- Centres an electronics tray in a round hull and carries small sensors and connectors. Two stand under each tray.
- Datum: the hull's axis, y up, z = 0 at the rib's mid-plane.
- It is located by a metal spigot of 120 mm bore whose end is at z = −5. The clear tube outside has a 130 mm bore and polished seal faces at its ends, which must never be scratched as it slides past.
- Tray: 110 mm wide, underside at y = −9, edges up to y = 5. Screws come down at x = ±44, z = 8.
- Connectors, 8 mm round, sit at x = ±27, y = 32. Soft cables of 2.5 and 3 mm with plugs already fitted must also go in there.
- A compass module, 22 × 12 mm, has holes at x = ±8, y = 47. Probes of 6 mm sit at y = ±58.
- Load: half of a 0.8 kg battery, 12 N in a 3 g knock.
- Eight a year, one shape for all places.

Whatever stands nearest the tube's seal faces should be softer than a metal edge, so the rib is nylon. Printed in PA12 powder, it also takes in all the holders that would otherwise be separate clips.

The ring is 126 mm outside, 2 mm clear of the tube all round, with bevelled edges. A thinner collar, 119.5 mm across and 8 mm long, reaches 6 mm into the spigot. The rib rests there, not on the tube.

A beam 9 mm high crosses under the tray. Two lugs on it take tapping screws at x = ±44. Even with the whole 12 N at mid-span, the beam sees only about 4 MPa.

The connector eyes have an 8.3 mm bore and a 2.6 mm slit, so a soft cable with its plugs on is pushed in from the side. A pad at the top takes the compass, and 6.3 mm holes above and below take the probes. Every rib has all these features, so any rib fits any place.

CAD program (OpenSCAD, mm):

```openscad
// Tray rib. About the hull's axis, which is z; y is up, the lugs under the tray point to +z and the pilot to -z.

$fn = 96;
eps = 0.01;

SIDES = [-1, 1];
SPIGOT_BORE = 120;
PRINT_FIT = 0.3;
TRAY_Z = -9;
RIB_D = 126;
RIB_BORE = 113;
RIB_T = 6;
RIB_BEAM = 9;
RIB_SCREW_X = 44;
RIB_SCREW_Y = 8;
RIB_EDGE = 1;
// the ribs rest in the spigots' bores, and stay clear of the tubes' seal lands
RIB_PILOT_D = SPIGOT_BORE - 0.5;
RIB_PILOT_L = 8;
RIB_PILOT_LEAD = [2, 3];
// on the foremost rib, away from the battery, its leads and the motors
COMPASS_SIZE = [22, 12];
COMPASS_UP = 47;
COMPASS_HOLE = 8;
PROBE_D = 6;
PROBE_R = 58;
SOCKET_AT = [27, 32];
PLUG_D = 8;
EYE_WALL = 1.8;
EYE_SLIT = 2.6;  // a made-up lead is pushed into the eye from the side

r = RIB_D / 2;
bore = RIB_BORE / 2;
pilot = RIB_PILOT_D / 2;
half = RIB_T / 2;
taper = RIB_PILOT_LEAD[0];
lead = RIB_PILOT_LEAD[1];
tip = -half - RIB_PILOT_L;
pad = COMPASS_UP - COMPASS_SIZE[1] / 2;

// A through hole that goes down from the origin.
module hole(d, depth) {
    translate([0, 0, -depth - eps])
        cylinder(d = d, h = depth + 2 * eps);
}

module ring() {
    rotate_extrude($fn = 360)
        polygon([
            [bore, tip], [pilot - taper, tip], [pilot, tip + lead], [pilot, -half],
            [r - RIB_EDGE, -half], [r, RIB_EDGE - half],
            [r, half - RIB_EDGE], [r - RIB_EDGE, half], [bore, half]
        ]);
}

// An eye for a plug, tied to the ring and slit towards the axis.
module eye(at) {
    translate(at)
        rotate(atan2(at[1], at[0]))
            difference() {
                union() {
                    translate([0, -2])
                        square([bore + 1 - norm(at), 4]);
                    circle(d = PLUG_D + 2 * EYE_WALL);
                }
                circle(d = PLUG_D + PRINT_FIT);
                translate([-PLUG_D, -EYE_SLIT / 2])
                    square([PLUG_D, EYE_SLIT]);
            }
}

module web() {
    intersection() {
        union() {
            translate([-bore - 1, TRAY_Z - RIB_BEAM])
                square([RIB_BORE + 2, RIB_BEAM]);
            translate([-COMPASS_SIZE[0] / 2, pad])
                square([COMPASS_SIZE[0], bore + 1 - pad]);
            translate([0, -PROBE_R])
                circle(d = PROBE_D + 2 * EYE_WALL);
        }
        circle(bore + 1);
    }
    for (x = SIDES)
        eye([x * SOCKET_AT[0], SOCKET_AT[1]]);
}

difference() {
    union() {
        ring();
        translate([0, 0, -half])
            linear_extrude(RIB_T)
                web();
        for (x = SIDES)
            translate([x * RIB_SCREW_X - 4, TRAY_Z - RIB_BEAM, 0])
                cube([8, RIB_BEAM, RIB_SCREW_Y + 4]);
    }
    for (y = SIDES)
        translate([0, y * PROBE_R, half])
            hole(PROBE_D + PRINT_FIT, RIB_T);
    for (x = SIDES)
        translate([x * COMPASS_HOLE, COMPASS_UP, half])
            hole(1.7, RIB_T);
    for (x = SIDES)
        translate([x * RIB_SCREW_X, TRAY_Z, RIB_SCREW_Y])
            rotate([-90, 0, 0])
                hole(2.3, RIB_BEAM);
}
```
